- Guides the bar that raises and lowers a microscope's condenser, and carries the pinion that drives it.
- Datum: the bracket's flat front face is x = 0, forward positive; the pinion's axis is z = 0; the middle is y = 0.
- Bar: drawn flat bar, 26 mm wide, 7 mm thick, both h11, sliding 7.5 mm vertically against the bracket's face. Rack teeth on its front, pitch line at x 6.6.
- Pinion: axis along y at x 10.2; toothed part 8 mm across, y -13.3 to 8; far journal 5.96 mm, up to y 19.5.
- Near end: a bush with an M10 x 0.75 thread, screwed in from -y.
- Bracket: 40 mm wide, M3 threads at y ±16.5, z 13.
- The condenser's ring comes down to rest at z 20, with up to 56 N.
- Greased, indoors; 20,000 a year.

Bar and pinion need one body that keeps them at the right distance, so a single block holds the channel and the cross bore. It is extruded in 6061-T6, because the channel runs straight through. The channel is then milled and the piece anodised.

The channel leaves 0.08 mm in front of the bar and at each side. The bracket closes it at the back. Within h11 the bar may be 0.09 mm thinner and 0.13 mm narrower, which adds to the play. The block is 31 mm long, so that play lets the bar tilt by up to 0.31° fore and aft and 0.54° sideways. Its top face lies at z 20 and serves as the lower stop.

An 8.5 mm bore from the near side admits the 8 mm pinion and breaks into the channel, where the teeth meet. Its mouth is tapped for the bush. A reamed 6 mm hole from the far side carries the other journal. A depth of 17.5 mm leaves 2.3 mm of wall in front of the M10 thread.

Two M3 clearance holes pass through the side walls, clear of the bar.

CAD program (CadQuery, mm):

```python
"""Condenser guide. The brief's datum lies at x = -47, y = 0, z = 90 here; the axes point the same way."""

import cadquery as cq

PLAY = 0.04
MODULE = 0.4
COLUMN_HALF = 20
JOURNAL = 6
BRACKET_FRONT = -47
BAR_HALF = 13
BAR_FRONT = -40
GUIDE_FRONT = -29.5
GUIDE_LOW = 79
RING_LOW = 110
SUB_TEETH = 18
SUB_Z = 90
GUIDE_SCREW_Y = 16.5
GUIDE_SCREW_Z = 103
SUB_R = MODULE * SUB_TEETH / 2
SUB_X = BAR_FRONT - MODULE + SUB_R


def bore(*steps):
    """A drilled bore from the -Y side, from its (diameter, depth) points, with a conical drill point."""
    d, depth = steps[-1]
    points = [(0, 0), (steps[0][0], 0), *steps, (0, depth + 0.3 * d)]
    return (
        cq.Workplane("XY", origin=(SUB_X, -COLUMN_HALF, SUB_Z))
        .polyline([(d / 2, y) for d, y in points])
        .close()
        .revolve(360, (0, 0), (0, 1))
    )


CHANNEL_FLOOR, CHANNEL_HALF = BAR_FRONT + 2 * PLAY, BAR_HALF + 2 * PLAY
SUB_TAP, SUB_PITCH, SUB_TAP_DEPTH = 10, 0.75, 8.5
SUB_TAP_DRILL = SUB_TAP - SUB_PITCH

guide = (
    cq.Workplane("XY", origin=(0, 0, GUIDE_LOW))
    .polyline([
        (BRACKET_FRONT, -COLUMN_HALF),
        (GUIDE_FRONT, -COLUMN_HALF),
        (GUIDE_FRONT, COLUMN_HALF),
        (BRACKET_FRONT, COLUMN_HALF),
        (BRACKET_FRONT, CHANNEL_HALF),
        (CHANNEL_FLOOR, CHANNEL_HALF),
        (CHANNEL_FLOOR, -CHANNEL_HALF),
        (BRACKET_FRONT, -CHANNEL_HALF),
    ])
    .close()
    .extrude(RING_LOW - GUIDE_LOW)
    .edges("|Z and >X")
    .fillet(1.5)
)

screw_holes = (
    cq.Workplane("YZ", origin=(GUIDE_FRONT, 0, GUIDE_SCREW_Z))
    .pushPoints([(-GUIDE_SCREW_Y, 0), (GUIDE_SCREW_Y, 0)])
    .circle(3.4 / 2)
    .extrude(-19)
)
journal = (
    cq.Workplane("XZ", origin=(SUB_X, COLUMN_HALF, SUB_Z))
    .circle(JOURNAL / 2)
    .extrude(11)
)

guide = (
    guide.cut(screw_holes)
    .cut(bore((8.5, 33.3)))
    .cut(bore(
        (SUB_TAP, SUB_TAP_DEPTH),
        (SUB_TAP_DRILL, SUB_TAP_DEPTH),
        (SUB_TAP_DRILL, SUB_TAP_DEPTH + 3 * SUB_PITCH),
    ))
    .cut(journal)
)

result = guide
```
